An operator turns a vane in the feed throat of a hammer mill through 72 degrees by hand whenever the rotor's direction is changed, and needs a lever outside the end wall that also locks the vane at either end; 20 are made a year. From the vane's axis and the wall's face, the shaft ends in a 27 mm square that starts at a shoulder 21 mm out, is 11.5 mm long and has an M12 thread for a 40 mm washer, while the wall has two 16.5 mm holes at radius 190 mm, 36 degrees to either side of upright, for a bought index plunger with an M24 x 2 body, 24 mm long under its hexagon, and a 16 mm pin of 20 mm stroke that comes out of the body's end. Lifting lugs stand 213 mm to either side of the axis, the vane's weight asks for 21 N·m, and the hand may push it round with up to 300 N.

The lever turns a square shaft, carries the plunger and gives the hand a hold. One strip of 12 mm S235, 56 mm wide, does all three once it is laser-cut, bent and tapped.

The square hole is 27.2 mm, cut by the same laser. At 12 mm the plate is 0.5 mm thicker than the square is long, so the end washer clamps the lever against the shoulder before it can touch the shaft.

The plunger screws straight into the lever at 190 mm, where its pin meets the wall's two holes. Its body stands 12 mm through the plate and ends 9 mm from the wall, so the pin goes 11 mm in. Above it the strip turns outward at 260 mm and forms a grip that reaches 90 mm from the lever's inner face. Tilted 36 degrees, the corner comes to 176 mm from the axis and clears the lugs.

The vane needs 21 / 0.254 = 83 N at the grip. A push of 300 N along the swing gives 76 N·m, and beside the square hole that is only 14 MPa. The bend's inner radius is 24 mm, twice the thickness.

CAD program (CadQuery, mm):

```python
"""Director lever.

The origin lies on the vane's axis at the shaft's shoulder, 21 mm out from the wall's face.
x points away from the wall, z up the lever.
"""

import cadquery as cq

DIRECTOR_SQUARE = 27
LEVER_T = 12
LEVER_W = 56
LEVER_L = 260
LEVER_GRIP = 90
PLUNGER_R = 190
PLUNGER_THREAD = 24

lever = (
    cq.Workplane("XZ")
    .moveTo(LEVER_GRIP, LEVER_L)
    .lineTo(3 * LEVER_T, LEVER_L)
    .tangentArcPoint((0, LEVER_L - 3 * LEVER_T), relative=False)
    .lineTo(0, -LEVER_W / 2)
    .lineTo(LEVER_T, -LEVER_W / 2)
    .lineTo(LEVER_T, LEVER_L - 3 * LEVER_T)
    .tangentArcPoint((3 * LEVER_T, LEVER_L - LEVER_T), relative=False)
    .lineTo(LEVER_GRIP, LEVER_L - LEVER_T)
    .close()
    .extrude(LEVER_W / 2, both=True)
)
openings = (
    cq.Workplane("YZ")
    .rect(DIRECTOR_SQUARE + 0.2, DIRECTOR_SQUARE + 0.2)
    .moveTo(0, PLUNGER_R)
    .circle(PLUNGER_THREAD / 2)  # M24 x 2
    .extrude(LEVER_T)
)

result = lever.cut(openings)
```
